We need the seal for the flat joint between a gear case and its cover. It keeps grease in, and its thickness also sets the end play of three shafts, so the metal faces must stay 0.45 to 0.5 mm apart under the screws.

Datum is the output axis, x toward the motor. The rim's outer edge runs from x = −50.8 to 107 and to y = ±50.8. The rim is 3.5 mm wide, 5 at the motor end, with 9 mm pads round the screws.

Through the joint pass:
- M5 screws at (−45.3, ±25), (−25, ±45.3), (27, ±45.3), (78, ±45.3), (101, ±25)
- 4 mm dowels at (70, 45.3) and (35, −45.3)
- machine bolts in 9 mm holes at x −43 and 97, y ±43, with 3.2 mm of metal round them toward the room

Inside the rim there is at least 1.5 mm of free room round the pads. 6,000 a year.

Rubber would seal this joint but would let the gap, and with it the shafts' end play, vary with screw load. Aramid paper 0.5 mm thick compresses little and stands warm grease.

It is cut flat in one stroke of a steel-rule die, so the weakest places are the narrow webs round the holes. If the gasket followed the 9 mm screw pads, only 1.9 mm would remain inside a 5.2 mm hole. I widen its pads to 11.5 mm, which leaves 3.15 mm and overhangs the metal by 1.25 mm into free room. Toward the outside the narrowest web is 3.1 mm.

The outer edge stands 0.2 mm beyond the long sides and stops 0.3 mm short at the motor end. Dowel holes are 4.2 mm: the dowels place the gasket as well as the cover. The bolt holes match the case at 9 mm.

The model, in CadQuery:

```python
"""Cover gasket."""

from math import dist
import cadquery as cq

SKIM = 0.3
HALF, CASE_END, WALL, END_WALL, GASKET = 50.8, 107, 3.5, 5, 0.5
CORNERS, BOSS_D, BOLT_HOLE = [(x, y) for x in (-43, 97) for y in (-43, 43)], 16.5, 9  # ISO 273 clearance for M8
RIB_Y = 25
PAD_AT = 45.3
COVER_SCREWS = [(x, side * y) for x, y in ((-PAD_AT, RIB_Y), (-25, PAD_AT), (27, PAD_AT), (78, PAD_AT), (101, RIB_Y)) for side in (-1, 1)]
DOWELS = [(70, PAD_AT), (35, -PAD_AT)]


def case_outline(end, inset=0):
    return (
        cq.Workplane("XY")
        .moveTo((end + inset - HALF) / 2, 0)
        .rect(end + HALF - inset, 2 * (HALF - inset))
        .extrude(GASKET)
    )


def on_wall(edge):
    at = edge.Center()
    return max(abs(at.y), -at.x) > HALF - WALL - 0.01 or at.x > CASE_END - END_WALL - 0.01


def gear_room(pad):
    """The gasket's opening, which follows the inside of case and cover except at the wider pads; each dowel shares a pad with the screw beside it."""
    room = case_outline(CASE_END - END_WALL, WALL)
    room = room.cut(cq.Workplane("XY").pushPoints(CORNERS).circle(BOSS_D / 2 - 0.5).extrude(GASKET))
    room = room.cut(cq.Workplane("XY").pushPoints(COVER_SCREWS[:-2]).circle(pad / 2).extrude(GASKET))
    for dowel in DOWELS:
        screw = min(COVER_SCREWS, key=lambda at: dist(at, dowel))
        middle = ((dowel[0] + screw[0]) / 2, (dowel[1] + screw[1]) / 2)
        room = room.cut(
            cq.Workplane("XY").pushPoints([middle]).slot2D(dist(dowel, screw) + pad, pad).extrude(GASKET)
        )
    room = room.cut(
        cq.Workplane("XY")
        .pushPoints(COVER_SCREWS[-2:])
        .rect(pad + SKIM, pad)
        .extrude(GASKET)
        .edges("|Z")
        .fillet(1)
    )
    return room.edges("|Z").filter(on_wall).fillet(1.5)


gasket = case_outline(CASE_END - 0.3, -0.2).edges("|Z").fillet(7).cut(gear_room(pad=11.5))
for places, d in ((CORNERS, BOLT_HOLE), (COVER_SCREWS, 5.2), (DOWELS, 4.2)):
    gasket = gasket.cut(cq.Workplane("XY").pushPoints(places).circle(d / 2).extrude(GASKET))

result = gasket
```
